Halfway along the left aileron of an unmanned aircraft, a rib carries the middle hinge bearing and locates the aileron along its hinge. The rib stands between the wing's 1 mm skins, where the chord is 272 mm, on a 30 mm spar tube; the hinge line lies 134 mm behind the spar's axis and 3 mm below it and is swept forward 4 degrees toward the tip, plywood webs end against the rib 14 to 17 mm ahead of the hinge, and the aileron has a notch 6.6 mm wide that leaves 6.5 mm behind the hinge. A 4 mm rod turns there in a flanged bush, 5.5 mm outside and 6 mm long with a 9.5 × 0.75 mm flange, under about 20 N; a thin lead to the wing tip must pass, and 60 ribs are needed a year.

The rib's edge has to follow the curved skins, so I sinter it in PA12 and bond it in. It stands square to the hinge, not to the spar, so that its sides run true in the aileron's notch.

It is 6 mm thick. The lug that reaches back to the hinge is 5.25 mm thick, so lug and bush flange together make 6 mm and leave 0.6 mm of play in the notch. The lug is 8 mm high and ends in a 9.5 mm round eye, which backs the whole flange. With 20 N at 13 mm from the rib, its root sees 20 × 13 / (5.25 × 8² / 6) = 5 MPa. Sintered holes are too rough for a press fit, so the bush's seat is reamed.

The spar passes through a 30.3 mm hole with room for glue. A 6 mm notch takes the lead. There are also a slot behind the spar and a 10 mm hole ahead of it.

CAD program (build123d, mm):

```python
"""Left hinge rib.

x runs from the aircraft's middle toward the left wing tip, y aft from the spar's axis, and z up from the wing's chord plane, 8 mm below that axis.
"""

import math
from build123d import *

SKIN = 1.0  # wing and tail skins
BOND = 0.1  # glue line
PLAY = 0.3  # across a sintered or laser-cut seat; one that is bonded fills with glue
INSIDE = SKIN + 1.5 * BOND  # ribs lie this far under a skin's outer face
ROOT_X = 150
TIP_SEAM_X = 1650
WING_ROOT, WING_OUT = (ROOT_X, -95, 367), (TIP_SEAM_X, -63, 187)  # x, leading edge, chord
WING_FOIL = (0.14, 0.03, 3.0)  # thickness and camber as parts of the chord, trailing edge
SPAR_Z = 8  # height of the spar's axis above the chord plane
SPAR = (30, 27)
RIB_T = 3
LEAD_WAY, LEAD_WAY_W = ((600, 32, -6), (1645, 24, 0)), 6  # notches in the ribs for the lead to the wing tip
AILERON_X, AILERON_HINGE = (602, 1279), 0.78
RUDDER_X, RUDDER_HINGE_Y = (72, 448), 94
LUG_W = 6
END_RIB_W = 9
AILERON_GAP, RUDDER_GAP = 3, 2  # at each end; a bush's flange lies in it
HINGE_BUSH = (5.5, 6, 9.5, 0.75)
ROD_START = -16
ROD_END = 6
ROD_PLAY = 2
HORN_T = 3
AILERON_POCKET, RUDDER_POCKET = ((13, 8), (52, 2.2)), ((10, 4.6), (34, 2.2))  # for the surface's tongue: y and radius of each end
REAR_WEB_Y = -17
VEE_ROOT, VEE_OUT = (52, -85, 238), (450, 16, 121)
VEE_FOIL = (0.10, 0, 3.0)
VEE_TIP_SPAR = (8, 6)
VEE_TIP_SPAR_Y = 45
LEFT = 1


def station(root, out, x):
    """Leading edge and chord of a straight-tapered panel at x."""
    t = (x - root[0]) / (out[0] - root[0])
    return root[1] + t * (out[1] - root[1]), root[2] + t * (out[2] - root[2])


def foil_heights(foil, chord, s):
    """Camber and half thickness at the part s of the chord (NACA four-digit)."""
    thick, camber, edge = foil
    half = 5 * thick * (0.2969 * math.sqrt(s) - 0.126 * s - 0.3516 * s ** 2 + 0.2843 * s ** 3 - 0.1036 * s ** 4)
    line = camber * (1 - ((s - 0.4) / (0.4 if s < 0.4 else 0.6)) ** 2)
    return line * chord, half * chord + s * edge / 2


def foil_point(foil, u, x, lead, chord, rise=0.0, grow=0.0, crown=None):
    """u runs from -1 (trailing edge, below) over 0 (leading edge) to 1. A grown section is longer and fuller; crown is what its top gains."""
    s = 1 - math.cos(math.pi * u / 2)
    line, half = foil_heights(foil, chord, s)
    fuller = (grow if u < 0 or crown is None else crown) * math.sin(math.pi * abs(u) * 0.8)
    return Vector(x, lead - 0.7 * grow + s * (chord + 2 * grow), rise + line + math.copysign(half + fuller, u))


def panel(foil, sections, wall=0.0, last=1.0, ruled=False):
    """A wing-like body along X through sections (x, leading edge, chord, rise, grown, crown); with wall, the room inside it, to the part `last` of the chord."""
    wires = []
    for i, sizes in enumerate(sections):
        before, after = sections[max(i - 1, 0)], sections[min(i + 1, len(sections) - 1)]
        at = lambda u, q=sizes: foil_point(foil, u, *q)
        sweep = (at(1, after).Y - at(1, before).Y) / (after[0] - before[0])
        reach = math.acos(1 - min(last, 1 - wall * math.hypot(1, sweep) / (at(1).Y - at(0).Y))) * 2 / math.pi
        while at(reach).Z - at(-reach).Z < 2.7 * wall:
            reach -= 0.002
        points = []
        for k in range(-16, 17):
            u = reach * math.copysign(abs(k / 16) ** 1.15, k)
            normal = (at(u, after) - at(u, before)).cross(at(min(u + 0.002, 1)) - at(max(u - 0.002, -1))).normalized()
            points.append(at(u) - Vector(0, normal.Y, normal.Z) * (wall / (1 - normal.X ** 2)))
        wires.append(Wire([Edge.make_spline(points, parameters=list(range(33))), Edge.make_line(points[-1], points[0])]))
    return Solid.make_loft(wires, ruled)


def wing(x0, x1, wall=0.0, last=1.0):
    return panel(WING_FOIL, [(x, *station(WING_ROOT, WING_OUT, x)) for x in (x0, x1)], wall, last, True)


def vee(x0, x1, wall=0.0, last=1.0):
    return panel(VEE_FOIL, [(x, *station(VEE_ROOT, VEE_OUT, x)) for x in (x0, x1)], wall, last, True)


def inner_heights(foil, root, out, x, y):
    """Floor and roof of the room between a panel's skins, less the glue line."""
    lead, chord = station(root, out, x)
    line, half = foil_heights(foil, chord, (y - lead) / chord)
    return line - half + INSIDE, line + half - INSIDE


ADD, CUT, KEEP = Mode.ADD, Mode.SUBTRACT, Mode.INTERSECT
HERE, FAR = Location(), 2500
UP = Vector(0, 0, 1)


def block(x0, x1, y0, y1, z0, z1, mode=ADD, at=HERE):
    with Locations(at * Pos(x0, y0, z0)):
        Box(x1 - x0, y1 - y0, z1 - z0, align=Align.MIN, mode=mode)


def post(d, z0, z1, at=HERE, mode=ADD):
    """A cylinder on the z axis of a place."""
    with Locations(at * Pos(0, 0, (z0 + z1) / 2)):
        Cylinder(d / 2, abs(z1 - z0), mode=mode)


def seat(d, mouth, floor, at=HERE, lead=0.6):
    """A bore on the z axis of a place, with a lead-in at its mouth."""
    post(d, mouth, floor, at, CUT)
    with Locations(at * Pos(0, 0, mouth) * Rot(180 * (floor < mouth), 0, 0)):
        Cone(d / 2 + lead, d / 2 - lead, 2 * lead, align=(Align.CENTER, Align.CENTER, Align.MIN), mode=CUT)


def spanwise(y, z, at=HERE):
    """A place whose z axis runs along x, so that heights on it are span stations."""
    return at * Pos(0, y, z) * Rot(0, 90, 0)


def slab(width, length, z0, z1, r, at=HERE, mode=ADD):
    """A plate with round corners."""
    with BuildSketch(Plane(at * Pos(0, 0, z0)), mode=Mode.PRIVATE) as outline:
        RectangleRounded(width, length, r)
    extrude(outline.sketch, z1 - z0, mode=mode)


def handed(part, side):
    """The left piece as it is, or its mirror image."""
    if side == LEFT:
        return part
    with BuildPart() as right:
        add(part)
        mirror(about=Plane.YZ, mode=Mode.REPLACE)
    return right.part


class Surface:
    """A hinged surface in its panel's frame: the hinge's place and length, and its section along the hinge."""

    def __init__(self, foil, root, out, body, span, hinge_y, gap, pocket):
        self.foil, self.root, self.out, self.body, self.pocket, self.sections, ends = foil, root, out, body, pocket, [], []
        for x, y in zip(span, hinge_y):
            lead, chord = station(root, out, x)
            line, half = foil_heights(foil, chord, (y - lead) / chord)
            ends.append(Vector(x, y, line))
            self.sections.append((half, lead + chord - y, -line))
        along = (ends[1] - ends[0]).normalized()
        self.length = (ends[1] - ends[0]).length
        self.opening = (-HORN_T - gap, self.length + gap)
        self.rod_length = math.floor(self.opening[1]) + ROD_END - ROD_START
        self.rod_floor = ROD_START + self.rod_length + ROD_PLAY
        self.hinge = Location(Plane(ends[0], x_dir=along, z_dir=(UP - along * along.Z).normalized()))

    def section(self, d, wall=0.0):
        """A round nose and straight flanks, d along the hinge."""
        r, tail, drop = (a + (b - a) * d / self.length for a, b in zip(*self.sections))
        edge, lean = self.foil[2] / 2, math.atan2(r, tail)
        if wall:
            r, tail, drop, edge = r - wall, tail * 0.85, drop * 0.85, edge + 0.15 * (r - edge) - wall
        top, bottom = (Vector(d, r * math.sin(lean), k * r * math.cos(lean)) for k in (1, -1))
        rim = [bottom, Vector(d, tail, drop - edge), Vector(d, tail, drop + edge), top]
        return Face(Wire([Edge.make_three_point_arc(top, (d, -r, 0), bottom), *(Edge.make_line(a, b) for a, b in zip(rim, rim[1:]))]))

    def tongue(self, d, less=0.0):
        """The outline of the horn's pocket, or one that lies so far inside it, d along the hinge."""
        _, tail, drop = self.sections[0]
        (a, large), (b, small) = ((Vector(d, y, drop * y / tail), r - less) for y, r in self.pocket)
        way, opens = (b - a).normalized(), math.degrees(math.acos((large - small) / (b - a).length))
        up, down = (way.rotate(Axis.X, k * opens) for k in (1, -1))
        front, rear = [a + large * v for v in (up, -way, down)], [b + small * v for v in (down, way, up)]
        return Face(Wire([Edge.make_three_point_arc(*front), Edge.make_line(front[2], rear[0]), Edge.make_three_point_arc(*rear), Edge.make_line(rear[2], front[0])]))

    def bushes(self):
        """In the panel's frame: where the flanges seat on the servo rib, the middle lug and the last rib, z pointing out of each."""
        middle = (self.length - LUG_W) / 2 + HINGE_BUSH[3]
        return [self.hinge * Pos(d, 0, 0) * Rot(0, turn, 0) for d, turn in ((self.opening[0], 90), (middle, -90), (self.opening[1], -90))]

    def room(self, d):
        """Floor and roof in the hinge's frame at the rear web, d along the hinge."""
        p = (self.hinge * Pos(d, REAR_WEB_Y + RIB_T, 0)).position
        return [z - p.Z for z in inner_heights(self.foil, self.root, self.out, p.X, p.Y)]

    def spot(self, d, y):
        """The panel's x and y of a place in the hinge's frame."""
        return tuple((self.hinge * Pos(d, y, 0)).position)[:2]


AILERON = Surface(WING_FOIL, WING_ROOT, WING_OUT, wing, AILERON_X, [lead + AILERON_HINGE * chord for lead, chord in (station(WING_ROOT, WING_OUT, x) for x in AILERON_X)], AILERON_GAP, AILERON_POCKET)
RUDDER = Surface(VEE_FOIL, VEE_ROOT, VEE_OUT, vee, RUDDER_X, (RUDDER_HINGE_Y, RUDDER_HINGE_Y), RUDDER_GAP, RUDDER_POCKET)


def lead_way():
    """The place, level with the notches' roofs, from which its x runs to the wing tip."""
    start, end = map(Vector, LEAD_WAY)
    along = (end - start).normalized()
    return Location(Plane(start, x_dir=along, z_dir=(UP - along * along.Z).normalized()))


VEE_TIP_BORE = (VEE_TIP_SPAR[0] + PLAY, VEE_TIP_SPAR_Y, 0)


def bush_seat(place, depth):
    seat(HINGE_BUSH[0], 0, -depth, place, 0.4)


def hinge_rib(surface, d0, spar_d, spar_at, lug):
    """Square to the hinge, d0 along it: with a lug that reaches into the surface's nose, or whole beside its end."""
    h, d1 = surface.hinge, d0 + (LUG_W if lug else END_RIB_W)
    x = (h * Pos(d0, 0, 0)).position.X
    lead, chord = station(surface.root, surface.out, x)
    _, _, flange, thick = HINGE_BUSH
    with BuildPart() as rib:
        block(d0, d1, -300, REAR_WEB_Y + RIB_T + 1 if lug else 100, -50, 50, at=h)
        add(surface.body(x - 40, x + 40, INSIDE, 0.9), mode=KEEP)
        if lug:
            block(d0 + thick, d1, REAR_WEB_Y, 0, -4, 4, at=h)
            post(flange, d0 + thick, d1, spanwise(0, 0, h))
            bush_seat(surface.bushes()[1], LUG_W)
        else:
            bush_seat(surface.bushes()[2], surface.rod_floor - d0)
        post(spar_d + PLAY, x - 40, x + 40, spanwise(*spar_at), CUT)
        if surface is RUDDER:
            post(VEE_TIP_BORE[0], x - 40, x + 40, spanwise(*VEE_TIP_BORE[1:]), CUT)
        else:
            slab(0.04 * chord, 0.16 * chord, x - 40, x + 40, 3, spanwise(lead + 0.54 * chord, surface.foil[1] * chord), CUT)
            block(0, FAR, -LEAD_WAY_W / 2, LEAD_WAY_W / 2, -30, 0, CUT, lead_way())
            post(10, x - 40, x + 40, spanwise(lead + 0.13 * chord, 4), CUT)
    return rib.part


side = LEFT

result = handed(hinge_rib(AILERON, (AILERON.length - LUG_W) / 2, SPAR[0], (0, SPAR_Z), True), side)
```
